The lower end of a scissor lift turns about one shaft, fixed in two lugs on the chassis.

- The lugs are 12 mm thick, with inner faces 140 mm from the middle and holes of 25.3 mm.
- Between them sits the scissor's cross tube, with 25 mm bronze bushes centred 125 mm from the middle on each side.
- The shaft must stand still while the tube turns by 48 degrees, so that only the bushes wear.
- A 5 mm plate with an 18.3 mm hole will be welded to one end and screwed to the lug beside it.
- The load is up to 4 kN, up or down, and may come on one side alone.
- A fitter pushes it in from one side, through both lugs and both bushes, and must be able to draw it out for service after years in damp air.
- 200 a year.

The bushes fix the diameter, and I take off 0.05 mm so that the shaft runs freely: 24.95 mm. At that size strength is no concern. Even with all 4 kN on one side, 21 mm from bush to lug, it bends with 84 N m, or 55 MPa.

The length is 304 mm, from the outer face of one lug to the outer face of the other. One end steps down to a spigot of 18 mm, 5 mm long, which centres the plate. The shoulder stops the plate squarely, and the weld goes on its outer face, clear of the running surface.

The other end has a slim taper, 2 mm long and 1 mm deep, which finds its way through four holes in a row. It is turned from 42CrMo4. That steel cracks beside a cold weld, so the spigot's end is heated to 250 °C before the plate is welded on, and cools slowly afterwards. Only then are shaft and plate zinc-plated, because zinc spoils a weld and gives off harmful fumes. The zinc keeps the shaft from rusting into the lugs.

CAD program (OpenSCAD, mm):

```openscad
// Foot shaft, along z. z = 0 is the shoulder, level with a lug's outer face, 152 from the middle; the spigot points to +z.

$fn = 96;

FIT = 0.05;  // comes off every running shaft
END_PLAY = 0.5;
LEAD = 1;  // lead-in chamfer
SHIM = 2;  // a pack of DIN 988 rings, made up from 0 to 4 at assembly to suit the welded frames
PIN_D = 25;
BUSH_FLANGE = 1.5;
INNER_END = 136;
OUTER_BOSS_X = INNER_END + BUSH_FLANGE + SHIM + END_PLAY;
FLAG_T = 5;
FLAG_SPIGOT = 18;
LUG_T = 12;

// Revolves (radius, z) points about z.
module turned(profile) {
    rotate_extrude() polygon(profile);
}

FOOT_END = OUTER_BOSS_X + LUG_T;

function flag_pin_profile(length) =
    let (r = (PIN_D - FIT) / 2, spigot = FLAG_SPIGOT / 2)
    [
        [0, FLAG_T],
        [spigot - LEAD, FLAG_T],
        [spigot, FLAG_T - LEAD],
        [spigot, 0],
        [r, 0],
        [r, 2 * LEAD - length],
        [r - LEAD, -length],
        [0, -length]
    ];

length = 2 * FOOT_END;

turned(flag_pin_profile(length));
```
